The connector box at the rear of a welding robot's base has two flat joints to keep dust and splashes out of: base to box, and box to panel. Each closes to a gap of 0.8 mm. We need 600 seals a year, two per robot.

Heights are from the floor, widths from the robot's centre line. The base's window spans ±94 and 22 to 98. The box is a frame, ±123 by 4 to 124 outside and about ±111 by 16 to 112 inside. Posts fill its corners beyond ±80, below 22 and above 99. The panel, of 4 mm steel, covers the whole frame.

M5 screws hold the box to the base at ±88, and the panel to the box at ±104, both at heights of 14 and 107. The heads of the box screws are sunk in 9.5 mm counterbores in the frame's face toward the panel. The wiring must pass freely through the box. Expect some oil mist.

Both joints share the frame's outline, so one gasket can serve both if it has the holes of both screw sets: eight of 5.5 mm. That leaves one part to stock.

I take 1 mm NBR sheet, which stands oil. Closing to 0.8 mm squeezes it by 20 %. At 600 a year it is cut by laser, with no die to pay for.

The outline is 236 by 112 mm with 8 mm corners, inside the frame's edge all round. The window follows the frame's opening and steps round its corner posts, so no rubber hangs in the way of the wiring. This leaves strips 10 mm wide below, 6 above and 7 at the sides. Every screw hole has at least 5.2 mm of rubber round it. At the panel, the counterbores of the box screws leave 3.2 mm of that pressed toward the outside, still enough to seal past the holes that one joint doesn't use.

Rubber alone doesn't make the panel joint tight. Its screws stand 208 mm apart, and squeezing solid rubber by 20 % takes about 1 MPa, or 16 N per mm of width on the upper and lower strips together. Even with its ends held flat, the panel would bow by about 0.6 mm under that, three times the squeeze of 0.2 mm, so midway the rubber barely touches. The gasket at the panel is therefore laid in a 2 mm bead of oil-resistant silicone sealant on each face, all round outside the screw holes, and the panel is screwed on while the sealant is wet, so that it fills what the rubber leaves open. I take a neutral-curing grade, as the acid from the common kind would attack the electrical contacts in the box. Whoever takes the panel off must clean both faces and lay a new gasket in fresh sealant. The joint at the base stays dry.

The part in CadQuery (millimetres):

```python
"""Box gasket, lying flat: x is the width from the robot's centre line, y the height from the floor, z the thickness."""

import cadquery as cq

CLEARANCE = {3: 3.4, 4: 4.5, 5: 5.5, 6: 6.6, 8: 9, 10: 11}


def grid(us, vs):
    return [(u, v) for u in us for v in vs]


GASKET_T = 1
FRAME_SCREWS = grid((-88, 88), (14, 107))
PANEL_SCREWS = grid((-104, 104), (14, 107))

BOX_GASKET_WINDOW = [(-111, 22), (-80, 22), (-80, 16), (80, 16), (80, 22), (111, 22), (111, 99), (80, 99), (80, 112), (-80, 112), (-80, 99), (-111, 99)]

window = cq.Workplane("XY").polyline(BOX_GASKET_WINDOW).close().extrude(GASKET_T)
holes = cq.Workplane("XY").pushPoints(PANEL_SCREWS + FRAME_SCREWS).circle(CLEARANCE[5] / 2).extrude(GASKET_T)

# At the panel it lies in a bead of silicone sealant on each face; at the base it lies dry
result = (
    cq.Workplane("XY")
    .center(0, (6 + 118) / 2)
    .rect(2 * 118, 118 - 6)
    .extrude(GASKET_T)
    .edges("|Z")
    .fillet(8)
    .cut(window)
    .cut(holes)
)
```
